The pad stands between a seat, which slides freely sideways on two crossed guides, and the swivel block of a robot's post. It passes on 680 N of weight and up to 47 N m of tilt, holds the lower swivel bearing in place, and limits the post's sideways travel.

Heights are from the seat's shoulder, on the post's axis. The seat has a spigot, 23.98 mm in diameter and 27.5 mm tall, with a flat on one side centred at 24. The swivel block's underside is at 47; it has a 51 mm recess 5 mm deep, four M3 threads on a 22 mm radius (90° apart, the first 20° anticlockwise from the flat, seen from above), and a 37 mm bore above. The bearing's outer ring begins at 58. A turning nut, 28 mm over its corners, reaches down to 50, the spindle to 48, and an 8 mm rod runs down the middle.

Between 16 and 20, a fixed 36.6 mm bore must stop the pad after 0.3 mm. Sixty a year.

Every important face is round and on one axis, so the pad is turned from 6061 aluminium, then cross-drilled. It is 58 mm tall, from shoulder to bearing.

The lower sleeve is 36 mm outside, which gives the 0.3 mm of travel in the 36.6 mm bore. Its 24 mm socket is 28 mm deep and leaves 0.02 mm on the spigot. That fit must be close, because it carries the tilt. An M5 set screw at height 25 bears on the spigot's flat.

A 50 mm flange, 5 mm thick, fills the recess and takes four M3 screws. Above it a 36.95 mm head enters the bore, and its rim supports the bearing's outer ring. Inside the rim, a pocket 32 mm wide and 12 mm deep clears nut and spindle. A 12 mm hole clears the rod. Below the head the outside narrows to a 30 mm neck. The thin wall round the pocket, just under the flange, sees about 22 MPa from 47 N m. The weakest section is the pocket's floor, 3 mm thick, which passes the tilt from the neck out to that wall. On the neck's 30 mm circle it carries up to 47 000 / (π × 15²) = 66 N/mm, which is 22 MPa of shear; with a lever of 2.2 mm to the middle of the wall, it bends at up to about 100 MPa. 6061 in the T6 temper yields at about 275 MPa, so it holds.

The model, in build123d:

```python
"""Thrust pad. Is screwed to the upper block, carries the lower swivel bearing's outer ring on its rim, and stands on the seat with its sleeve."""

import math
from build123d import *

BASE_T = 3
BASE_Z = 133
BASE_TOP = BASE_Z + BASE_T
LOWER_UPRIGHT = 90
UPPER_UPRIGHT = 70
HOOP_T = 5
HOOP_Z = BASE_TOP + LOWER_UPRIGHT
HOOP_TOP = HOOP_Z + HOOP_T
DECK_T = 4
DECK_Z = HOOP_TOP + UPPER_UPRIGHT
DECK_TOP = DECK_Z + DECK_T
HAT_H = 44
GUIDE_H = 14
CROSSING_T = 10
CROSSING_GROOVE = 2
CROSSING_Z = DECK_TOP + GUIDE_H - CROSSING_GROOVE
STAGE_TOP = CROSSING_Z + CROSSING_T - CROSSING_GROOVE + GUIDE_H
LOWER_H = 28
UPPER_H = 31
BLOCK_GAP = 27
LOWER_Z = DECK_TOP + HAT_H
LOWER_TOP = LOWER_Z + LOWER_H
UPPER_Z = LOWER_TOP + BLOCK_GAP
UPPER_TOP = UPPER_Z + UPPER_H
SEAT_H = 18
SEAT_SPIGOT = 24
ROD_WAY, SLIP = 12, 0.05
SLEEVE_D, SLEEVE_OUT, PAD_D = 36, 10, 30
PAD_HEAD, PAD_POCKET_H, PAD_SOCKET, PAD_SCREW_Z = 15, 12, 28, 25
PAD_FLANGE, PAD_FLANGE_T, PAD_SCREW_R, PAD_SCREW_ANGLE = 50, 5, 22, 20
PAD_Z = STAGE_TOP + SEAT_H
SWIVEL_D = 37
SWIVEL_W = 9
SWIVEL_LIP = 2
SWIVEL_LIP_D = 32
SWIVEL_STACK = 2 * SWIVEL_W
SWIVEL_TOP = UPPER_TOP - SWIVEL_LIP
M3_HOLE = 3.4
LEAD_IN = 0.5
UP = (Align.CENTER, Align.CENTER, Align.MIN)


def polar(r, angle, at=(0, 0)):
    return at[0] + r * math.cos(math.radians(angle)), at[1] + r * math.sin(math.radians(angle))


def half_section(points):
    """The outline (radius, z) of a turned piece, ready to revolve about Z."""
    with BuildSketch(Plane.XZ) as section:
        with BuildLine():
            Polyline(*points, close=True)
        make_face()
    return section.sketch


def bore(points, into, d, depth):
    """Round holes that start at the points and run the way 'into'."""
    with Locations(*[Plane(p, z_dir=into) for p in points]):
        Cylinder(d / 2, depth, align=UP, mode=Mode.SUBTRACT)


PAD_SCREWS = [polar(PAD_SCREW_R, PAD_SCREW_ANGLE + 90 * k) for k in range(4)]
PAD_H, PAD_FLANGE_Z, PAD_NECK_Z = SWIVEL_TOP - SWIVEL_STACK - PAD_Z, UPPER_Z - PAD_Z, LOWER_TOP + SLEEVE_OUT - PAD_Z


def pad_outline():
    """Before its neck is cut."""
    r, head, top = (SWIVEL_D - SLIP) / 2, PAD_H - PAD_HEAD, PAD_FLANGE_Z + PAD_FLANGE_T
    return [(SLEEVE_D / 2 - 0.5, 0), (SLEEVE_D / 2, 0.5), (SLEEVE_D / 2, head), (r, head), (r, PAD_FLANGE_Z), (PAD_FLANGE / 2, PAD_FLANGE_Z),
            (PAD_FLANGE / 2, top), (r, top), (r, PAD_H - 0.5), (r - 0.5, PAD_H)]


def pad_socket():
    r = SEAT_SPIGOT / 2
    return [(r + LEAD_IN, 0), (r, LEAD_IN), (r, PAD_SOCKET), (ROD_WAY / 2, PAD_SOCKET)]


with BuildPart() as pad:
    revolve(half_section([*pad_socket()[::-1], *pad_outline(), (ROD_WAY / 2, PAD_H)]), Axis.Z)
    with BuildSketch(Plane.XZ):
        with Locations((PAD_D / 2, PAD_NECK_Z)):
            Rectangle(PAD_D, PAD_H - PAD_HEAD - PAD_NECK_Z, align=(Align.MIN, Align.MIN))
    revolve(axis=Axis.Z, mode=Mode.SUBTRACT)
    bore([(0, 0, PAD_H)], (0, 0, -1), SWIVEL_LIP_D, PAD_POCKET_H)
    bore([(*p, PAD_FLANGE_Z) for p in PAD_SCREWS], (0, 0, 1), M3_HOLE, PAD_FLANGE_T)
    bore([(0, 0, PAD_SCREW_Z)], (1, 0, 0), 5, SLEEVE_D / 2)

result = pad.part
```
